A 36 mm stack of these sheets carries the flux and twelve coils of a ten-pole servo motor; 720,000 sheets are needed a year. From the motor's axis, the rotor needs a 78 mm bore and the housing's bore is 118.0 mm, which must grip the stack at 100 °C. A 4 mm pin at the top of that bore stands 2 mm inward and clocks the stack. Insulators at both ends have three pegs, up to 3 mm thick, on a 108 mm circle at 30°, 150° and 270° from the horizontal. Each tooth takes 36 turns of 1.0 mm wire, laid in place by a needle. A pole brings 0.54 mWb, at 125 Hz in normal running.

At 720,000 a year a progressive die is the obvious tool, fed with 0.5 mm M400-50A, whose losses suit 125 Hz.

Flux sets the iron. A 10 mm tooth carries 0.54 mWb / (10 × 36 mm²) = 1.5 T. The yoke behind a slot is 5.3 mm and carries half of that flux at 1.4 T.

The slot's mouth is 3.2 mm, wide enough for the needle. The tooth tips end 1.1 mm thick, and their backs slope to give a wedge something to bear on. Slot corners have R0.5.

The outside is 118.2 mm, 0.2 over the housing's bore, for a shrink fit. A 4.1 mm groove at the top runs along the pin. Three more grooves, 3 mm wide, take the weld beads that hold the stack, so that the beads stay below the press diameter. Grooves and peg holes all sit behind teeth, where the yoke has iron to spare.

The part in build123d (millimetres):

```python
"""Stator lamination."""

import math
from build123d import *

STATOR_BORE = 118
PIN_D = 4  # stands in the bore as a key, and clocks the stator on its way in
SHEET = 0.5
SHRINK_FIT = 0.2  # the housing is heated to 180 C for it; it still grips by 0.07 at 100 C
SLOTS = 12
AIR_BORE = 78
TOOTH_W = 10
TOOTH_ROOT = 52
SHOE_BACK = 41.3
SHOE_SLOPE = 30
SLOT_MOUTH = 3.2
SLOT_R = 0.5
PEG_PCD = 108
PEG_HOLE = 3
KEY_GROOVE = (PIN_D + 0.1, 2.3)  # at the top, for the pin
WELD_GROOVE, WELD_ANGLES = (3, 1), (0, 120, 240)


def polar(radius, angle):
    return radius * math.cos(math.radians(angle)), radius * math.sin(math.radians(angle))


PEGS = [polar(PEG_PCD / 2, 30 + 120 * i) for i in range(3)]


def slot_wall(inset=0.0):
    """Half a stator slot, about its middle on y: the mouth end of the shoe, the tooth's two corners, and the slot's deepest point."""
    half, slope = math.radians(180 / SLOTS), math.radians(SHOE_SLOPE)
    side, root = TOOTH_W / 2 + inset, TOOTH_ROOT - inset
    back = SHOE_BACK + inset * (1 - math.sin(slope)) / math.cos(slope)
    turn = lambda u, v: (v * math.sin(half) - u * math.cos(half), v * math.cos(half) + u * math.sin(half))
    corner = turn(side, back)
    mouth = (SLOT_MOUTH / 2, corner[1] - (corner[0] - SLOT_MOUTH / 2) * math.tan(slope - half))
    return [mouth, corner, turn(side, root), (0, root / math.cos(half))]


wall = slot_wall()
right = [(SLOT_MOUTH / 2, AIR_BORE / 2 - 2), *wall[:3]]
with BuildSketch() as slot:
    Polygon(*right, wall[3], *[(-x, y) for x, y in right[::-1]], align=None)
    fillet([v for v in slot.vertices() if abs(v.X) > SLOT_MOUTH], SLOT_R)
with BuildPart() as sheet:
    with BuildSketch():
        Circle((STATOR_BORE + SHRINK_FIT) / 2)
        Circle(AIR_BORE / 2, mode=Mode.SUBTRACT)
        with PolarLocations(0, SLOTS, 180 / SLOTS):
            add(slot.sketch, mode=Mode.SUBTRACT)
        for (width, depth), angles in ((KEY_GROOVE, [90]), (WELD_GROOVE, WELD_ANGLES)):
            with Locations([Location(polar(STATOR_BORE / 2, a), a) for a in angles]):
                RectangleRounded(2 * depth, width, 0.3, mode=Mode.SUBTRACT)
        with Locations(PEGS):
            Circle(PEG_HOLE / 2, mode=Mode.SUBTRACT)
    extrude(amount=SHEET)

result = sheet.part
```
